Three idler gears share the load in the fast stage of a small robot gearbox, so 3,600 are needed a year. Each runs between a 12-tooth sun, shifted by 0.40, and a fixed 63-tooth ring, shifted by 0.15. Both have module 0.4 and a 20 degree pressure angle. The planet's axis lies 7.6 mm from the centre. It turns on a lined bush, 4.5 mm outside and 5 mm long, which must stay fixed in the gear. Two shims 6.0 mm apart limit it endways. At peak the sun brings 1.32 N m, split three ways, which is about 180 N on each mesh; the gear turns at up to 323 rpm on its pin. The stage is greased and sealed. Backlash should stay near 0.03 mm a mesh.

Half the difference between ring and sun is 25.5 teeth, so the planet gets 25. Given the same shift as the ring, 0.15, it then meshes with the ring at exactly 7.6 mm, because 38 × 0.4 / 2 = 7.6. The sun's larger shift fills the rest of the distance on its side.

Each tooth is loaded on both flanks in turn, once by the sun and once by the ring. I use 16MnCr5, hobbed and then case-hardened, for hard flanks on a tough core. Teeth are cut 0.015 mm thin, which is this gear's half of the backlash.

The width is 5.9 mm: the 6.0 mm between the shims less 0.1 mm of end play. The bore is ground to 4.5 mm after hardening, so that the bush presses into a true hole, and 2.3 mm of steel remains between it and the tooth roots. Small chamfers at the bore lead the bush in.

The model, in CadQuery:

```python
"""First planet."""

import math
import cadquery as cq

EDGE = 0.3  # edge break and lead-in
PRESSURE_ANGLE = 20
BACKLASH = 0.03
END_PLAY = 0.1


def involute(angle):
    return math.tan(angle) - angle


def tip_d(gear):
    module, teeth, shift = gear
    return module * (teeth + 2 + 2 * shift)


def root_d(gear):
    module, teeth, shift = gear
    return module * (teeth - 2.5 + 2 * shift)


PLANET1 = (0.4, 25, 0.15)  # module, teeth, shift
RING1_L = 8
CARRIER1_COLLAR = 0.5
POST1_L = RING1_L - 2 * CARRIER1_COLLAR
BUSH1_D = 4.5
SHIM1 = 0.5
PLANET1_W = POST1_L - 2 * SHIM1 - END_PLAY
TIP_CHAMFER = 0.2


def polar(radius, angle):
    return radius * math.cos(math.radians(angle)), radius * math.sin(math.radians(angle))


def toothed(gear, inner_d, outer_d, thicker):
    """Involute teeth between two diameters, one centred on +x; thicker is added to their width on the pitch circle."""
    module, teeth, shift = gear
    alpha, pitch_r = math.radians(PRESSURE_ANGLE), module * teeth / 2
    base_r = pitch_r * math.cos(alpha)
    at_base = (module * (math.pi / 2 + 2 * shift * math.tan(alpha)) + thicker) / (2 * pitch_r) + involute(alpha)
    low = max(base_r, inner_d / 2)
    radii = [low + (outer_d / 2 - low) * (k / 5) ** 1.5 for k in range(6)]
    flank = [(r, math.degrees(at_base - involute(math.acos(base_r / r)))) for r in radii]
    foot, tip, step = flank[0][1], flank[-1][1], 360 / teeth

    wheel = cq.Workplane("XY").moveTo(*polar(inner_d / 2, -foot))
    for k in range(teeth):
        middle = k * step
        rising = [polar(r, middle - half) for r, half in flank]
        falling = [polar(r, middle + half) for r, half in flank[::-1]]
        if low > inner_d / 2:
            wheel = wheel.lineTo(*rising[0])
        wheel = (
            wheel.spline(rising[1:], includeCurrent=True)
            .threePointArc(polar(outer_d / 2, middle), polar(outer_d / 2, middle + tip))
            .spline(falling[1:], includeCurrent=True)
        )
        if low > inner_d / 2:
            wheel = wheel.lineTo(*polar(inner_d / 2, middle + foot))
        wheel = wheel.threePointArc(polar(inner_d / 2, middle + step / 2), polar(inner_d / 2, middle + step - foot))
    return wheel.close()


def gear_teeth(gear):
    return toothed(gear, root_d(gear), tip_d(gear) + 0.1, -BACKLASH / 2)


blank = (
    cq.Workplane("XY")
    .circle(tip_d(PLANET1) / 2)
    .circle(BUSH1_D / 2)
    .extrude(PLANET1_W)
    .edges(cq.selectors.RadiusNthSelector(0))
    .chamfer(EDGE)
    .edges(cq.selectors.RadiusNthSelector(-1))
    .chamfer(TIP_CHAMFER)
)
planet = blank.intersect(gear_teeth(PLANET1).extrude(PLANET1_W))

result = planet
```
